This plate closes the underside of a small air gripper, carries two jaw pivots and guides the crosshead. Datum: middle of its rear edge, on the inner face; x forward, z outward.

- Housing: posts 12.5 mm apart, x 0 to 6; outside flush at z 5.95, 31 mm wide.
- Rod guide, axis at z −5.05: neck 7.9 mm, x −0.15 to 3.1; collar 14.56 mm, to x 6. Stop it moving forward (113 N, shared with the opposite plate).
- Bushes: 4.516 mm, with 4.85 x 0.5 mm flanges, at x 15.8, y ±12.25; 371 N sideways each.
- Crosshead: 5 mm groove on centre, 7.8 mm over its ribs, reaching z 1.3, x 8.8 to 24.8. Play shows twelvefold at the fingers.
- M3 screws at x 3.7, y ±11; one M3 into the front end, x 26.5, z 2.45.
- Two 4 mm switches slide through lengthwise at y ±6.5, z 3.8.

Dry, 5 to 80 °C; 1,000 a year.

The switches take most of the plate's depth, so the inner face is shaped around them. Their 4.2 mm grooves leave 1.7 mm of metal to that face. The crosshead's tracks are 1.5 mm deep and stop at y ±4.3, just inside the grooves. The guide's collar gets a round recess of 7.4 mm radius, which leaves about 1.5 mm; a flat pocket of that depth and width would cut through.

I mill the plate from 7075-T6 and hard anodise it, so the rail between the tracks has a hard face. The rail is 4.97 mm wide as coated, 0.03 mm less than the groove.

A key 12.47 mm wide, 3 mm long and 1 mm high fits between the posts and drops into the guide's neck, so it locates the plate and holds the guide. The bush holes leave 1 mm to the plate's side. An 8.6 mm lug carries the rail on to x 26.5 and holds the end thread. The two M3 screw holes are tapped right through.

The model, in CadQuery:

```python
"""Back cheek."""

import cadquery as cq

EDGE = 0.2  # edge break
LEAD = 0.3  # lead-in of seats and bores
CORE = {3: 2.5, 4: 3.3, 5: 4.2}  # tap drills
SCREW = 3  # M3 throughout
RUN = 0.03  # play of a running fit
WIDTH, THICKNESS, BODY_LENGTH = 31, 22, 24.5
NECK_THICKNESS = 10.1
NECK_GAP = 12.5  # between the two posts of the neck
GROOVE, GROOVE_MOUTH = 4.2, 3  # two C-grooves for 4 mm round magnetic switches
GROOVE_Y, GROOVE_Z = 6.5, -8.85  # they run through housing and back cheek and come out beside the lug
CHEEK_THICKNESS = (THICKNESS - NECK_THICKNESS) / 2
CHEEK_LENGTH, CHEEK_CORNER = 22.8, 1
LUG_END, LUG_WIDTH = 26.5, 8.6
CHEEK_SCREW_X, CHEEK_SCREW_Y = 28.2, 11
KEY_WIDTH, KEY_LENGTH, KEY_HEIGHT = NECK_GAP - RUN, 3, 1  # sits between the posts and in the guide's groove
BACK_TRACK_WIDTH, BACK_TRACK_DEPTH, BACK_TRACK_RADIUS = LUG_WIDTH, 1.5, 0.8  # narrow, to leave metal over the C-grooves
RAIL_GROOVE = 5  # in the crosshead
RAIL_WIDTH = RAIL_GROOVE - RUN  # as coated; the play lets the jaws stray 0.06 either way, 17 mm from their pivots
POCKET_START, POCKET_END, POCKET_DEPTH = 3, 7, 2.35  # clears the guide's collar
LUG_THREAD = (SCREW, 6.5, 7.5)
PIVOT_X, PIVOT_Y = 40.3, 12.25
BUSH = 4.5
FLANGE_SEAT = 4.9
FLANGE_SEAT_DEPTH = 0.6
BRIDGE_SCREW_Z = 7.5
CHEEK_PIVOTS = [(PIVOT_X - BODY_LENGTH, side * PIVOT_Y) for side in (-1, 1)]
CHEEK_SCREWS = [(CHEEK_SCREW_X - BODY_LENGTH, side * CHEEK_SCREW_Y) for side in (-1, 1)]
LUG_THREAD_Z = BRIDGE_SCREW_Z - NECK_THICKNESS / 2
FROM_MIN_X = (False, True, False)

plate = (
    cq.Workplane("XY")
    .box(CHEEK_LENGTH, WIDTH, CHEEK_THICKNESS, centered=FROM_MIN_X)
    .edges("|Z and >X")
    .chamfer(CHEEK_CORNER)
    .edges("|Z and <X")
    .chamfer(EDGE)
    .union(cq.Workplane("XY").box(LUG_END, LUG_WIDTH, CHEEK_THICKNESS, centered=FROM_MIN_X))
    .faces(">Z")
    .edges()
    .chamfer(EDGE)
    .faces("<Z")
    .edges(">Y or <Y")
    .chamfer(EDGE)
)

# Key
key = cq.Workplane("XY", origin=(0, 0, -KEY_HEIGHT)).box(KEY_LENGTH, KEY_WIDTH, KEY_HEIGHT, centered=FROM_MIN_X)
plate = plate.union(key).faces("<Z").edges().chamfer(LEAD)

# Tracks for the crosshead's ribs, a round recess for the guide's collar, and the C-grooves
track_start = (POCKET_START + POCKET_END) / 2
track = (BACK_TRACK_WIDTH - RAIL_WIDTH) / 2
tracks = (
    cq.Workplane("XY")
    .pushPoints([(track_start, s * (RAIL_WIDTH + track) / 2) for s in (-1, 1)])
    .box(LUG_END, track, BACK_TRACK_DEPTH, centered=FROM_MIN_X)
    .edges("|Z")
    .fillet(BACK_TRACK_RADIUS)
)
recess = (
    cq.Workplane("YZ", origin=(POCKET_START, 0, -NECK_THICKNESS / 2))
    .circle(NECK_THICKNESS / 2 + POCKET_DEPTH)
    .extrude(POCKET_END - POCKET_START)
)
groove_depth = THICKNESS / 2 + GROOVE_Z
grooves = (
    cq.Workplane("YZ")
    .pushPoints([(s * GROOVE_Y, CHEEK_THICKNESS - groove_depth) for s in (-1, 1)])
    .circle(GROOVE / 2)
    .extrude(CHEEK_LENGTH)
)
mouths = (
    cq.Workplane("YZ")
    .pushPoints([(s * GROOVE_Y, CHEEK_THICKNESS) for s in (-1, 1)])
    .rect(GROOVE_MOUTH, 2 * groove_depth)
    .extrude(CHEEK_LENGTH)
)
plate = plate.cut(tracks).cut(recess).cut(grooves).cut(mouths)

underside = cq.Workplane(cq.Plane(origin=(0, 0, 0), xDir=(1, 0, 0), normal=(0, 0, -1)))
lug_face = cq.Workplane("YZ", origin=(LUG_END, 0, LUG_THREAD_Z))
size, depth, drilled = LUG_THREAD

result = (
    plate.copyWorkplane(underside)
    .pushPoints(CHEEK_PIVOTS)
    .cboreHole(BUSH, FLANGE_SEAT, FLANGE_SEAT_DEPTH)
    .copyWorkplane(lug_face)
    .pushPoints([(0, 0)])
    .cskHole(size, size + 2 * EDGE, 90, depth)
    .copyWorkplane(lug_face)
    .pushPoints([(0, 0)])
    .hole(CORE[size], drilled)
    .copyWorkplane(underside)
    .pushPoints(CHEEK_SCREWS)
    .cskHole(SCREW, SCREW + 2 * EDGE, 90)
)
```
